- Purpose: keep spray liquid away from a pump motor's windings without a shaft seal. The magnet turns in the liquid, inside; the windings sit outside.
- Datum: the flat face against the pump's housing, which seals on it with an O-ring 55 × 2 and has four M4 bolts on a radius of 34.5 mm.
- Magnet: 25 mm across, from 6 to 30 mm behind the datum. The impeller's hub ends at 31.7 mm.
- Windings: bore 29.4 mm at 6 mm, narrowing to 29.0 mm at 30 mm.
- A fixed spindle of 5 mm carries the impeller. Its shoulder seats 32 mm behind the datum, with an M4 thread 6 mm long beyond, and it is pulled with 120 N.
- Free behind that bore: 31 mm across up to 35 mm from the datum, then 20 mm across up to 50 mm.
- Pressure up to 2 bar; pesticides.
- 4,000 a year.

Between magnet and windings there are only about 2 mm, and every tenth weakens the motor. A metal cup could be thinner, but the turning field would heat it. So I mould the cup in PPS-GF40, which doesn't conduct, resists the chemicals and stays stiff when warm.

The wall is 1.5 mm. At 2 bar its hoop stress is 0.2 × 13.2 / 1.5 = 1.8 MPa. Inside and outside taper the same way, so the part leaves the mould, follows the windings' bore and keeps its wall even. At least 0.4 mm remains round the magnet.

The floor lies at 32 mm and seats the spindle's shoulder. Behind it a closed post runs on to 45 mm, so that the M4 thread is deep enough yet nothing can leak through. The pull shears about 38 mm² of thread with 120 / 38 = 3 MPa. The thread is tapped after moulding.

The 80 mm flange is 3 mm thick, with a plain face for the O-ring.

The part in FreeCAD (millimetres):

```python
"""Pump cup."""

import math
import FreeCAD as App
import Part
from FreeCAD import Vector

PITCH = {3: 0.5, 4: 0.7, 5: 0.8, 6: 1, 8: 1.25, 10: 1.5}
CLEAR = {3: 3.4, 4: 4.5, 5: 5.5, 6: 6.6, 8: 8.4}
PUMP_FLANGE = 80
PUMP_BOLT_R = 34.5


def slope(angle):
    return math.tan(math.radians(angle))


def polar(r, angle):
    return r * math.cos(math.radians(angle)), r * math.sin(math.radians(angle))


def around(r, count, start=0):
    return [polar(r, start + 360 * k / count) for k in range(count)]


def pegs(spots, d, z0, z1, draft):
    """Round bosses or holes, d across at z0; draft narrows them toward z1."""
    h = abs(z1 - z0)
    return [Part.makeCone(d / 2, d / 2 - h * slope(draft), h, Vector(x, y, z0), Vector(0, 0, z1 - z0)) for x, y in spots]


def turned(points):
    """Revolves an outline of (radius, height) about Z; a third number rounds a corner."""
    corners = [Vector(p[0], 0, p[1]) for p in points]
    face = Part.Face(Part.makePolygon(corners + corners[:1]))
    solid = face.revolve(Vector(0, 0, 0), Vector(0, 0, 1), 360)
    for p, corner in zip(points, corners):
        if len(p) > 2:
            rim = [e for e in solid.Edges if len(e.Vertexes) == 1 and e.Vertexes[0].Point.distanceToPoint(corner) < 1e-4]
            solid = solid.makeFillet(p[2], rim)
    return solid


def tapped(at, size, thread):
    """A tapped hole, drilled three pitches deeper than its thread.

    It runs up from at; the thread is plain, at the major diameter.
    """
    pitch = PITCH[size]
    d = round(size - pitch + 0.01, 1)
    depth = thread + 3 * pitch
    tool = turned([(0, 0), (size / 2, 0), (size / 2, thread), (d / 2, thread), (d / 2, depth), (0, depth + 0.3 * d)])
    return tool.translated(Vector(*at))


PUMP_BOLTS = around(PUMP_BOLT_R, 4)
CUP_T = 3
SPINDLE_THREAD = 6
CUP_FLOOR = 32
SPINDLE_HOLE = tapped((0, 0, CUP_FLOOR), 4, SPINDLE_THREAD + 1.5)


def pump_cup_moulding():
    cup = turned([(13.2, 0), (PUMP_FLANGE / 2, 0), (PUMP_FLANGE / 2 - 0.1, CUP_T), (14.7, CUP_T), (14.4, 34, 1.5), (4.4, 34), (4.2, 45), (0, 45), (0, 41), (1.4, 41), (1.5, CUP_FLOOR), (12.9, CUP_FLOOR, 0.5)])
    return cup.cut(pegs(PUMP_BOLTS, CLEAR[4] + 0.1, CUP_T, 0, 1))


result = pump_cup_moulding().cut(SPINDLE_HOLE)
Part.show(result)
```
